Under a drone's spray tank a sump port gives access to two strainers. The operator opens it by hand to rinse them, usually every day and in gloves. I need its closing cap, 20,000 a year.

Measure from the port's end face, along its axis. The port has a 28 mm outside thread, pitch 1.5 mm, 12 mm long, and a bore of about 20 mm. A flat rubber gasket, 18 x 28 x 2 mm, lies on the end face and seals when squeezed to 1.6 mm. Hoses 10 mm thick pass with their middles 46 mm to either side of the axis.

The liquid stands half a metre above it, and bumps reach 3 g, so expect 0.15 bar. It must bear pesticide, and being dropped on a track.

Pressure hardly matters here: 0.15 bar on a 20 mm bore is under 5 N. Grip, and a thread that lasts through daily use, decide the shape.

Eight ribs reach out to a 46 mm circle, which gives a gloved hand something to turn and still leaves 18 mm to the hoses. The body between them is 34 mm across with a 3 mm floor.

The skirt is 12 mm deep. After the gasket and a short relief, 9.5 mm of thread engage, about six turns. The thread is chased after moulding, so the mould needs no unscrewing core.

Glass-filled polypropylene stands the chemicals, and the glass keeps the fine 1.5 mm thread from creeping under the gasket's steady push. The floor is closed and flat inside, so the gasket seats on an unbroken face.

CAD program (OpenSCAD, mm):

```openscad
// Filter cap.

$fn = 96;

FILTER_D = 28;
SUMP_PITCH = 1.5;
NUT_DEPTH = 12;
NUT_WALL = 3;
RIBS = 8;
REACH = 23;

// An upright bar with rounded corners, which narrows toward z1 by its draft.
module rib(x0, x1, y0, y1, radius, z0, z1, draft) {
    hull()
        for (x = [x0 + radius, x1 - radius], y = [y0 + radius, y1 - radius])
            translate([x, y, z0])
                cylinder(h = z1 - z0, r1 = radius, r2 = radius - (z1 - z0) * tan(draft));
}

// Its floor's inside is at z = 0; the thread runs down from there.
module ribbed_nut(thread, ribs, reach) {
    r = thread / 2;
    core = (thread - SUMP_PITCH) / 2;
    lead_in = 0.3 / (r + 0.3 - (core + 0.06));  // height of the cone at the mouth

    fillet = 1.5;
    lean = atan(0.3 / (NUT_DEPTH + NUT_WALL));  // the outer wall's draft
    fillet_x = r + NUT_WALL + fillet * tan(lean) - fillet / cos(lean);
    steps = 24;

    rotate_extrude()
        polygon(concat(
            [[0, 0], [r, 0], [r, lead_in - NUT_DEPTH], [r + 0.3, -NUT_DEPTH],
             [r + NUT_WALL + 0.3, -NUT_DEPTH]],
            [for (i = [0:steps])
                let (a = lean + (90 - lean) * i / steps)
                [fillet_x + fillet * cos(a), NUT_WALL - fillet + fillet * sin(a)]],
            [[0, NUT_WALL]]
        ));

    for (k = [0:ribs - 1])
        rotate([0, 0, k * 360 / ribs])
            rib(r + 1, reach, -1.8, 1.8, 1.2, -NUT_DEPTH, 1, 1);
}

ribbed_nut(FILTER_D, RIBS, REACH);
```
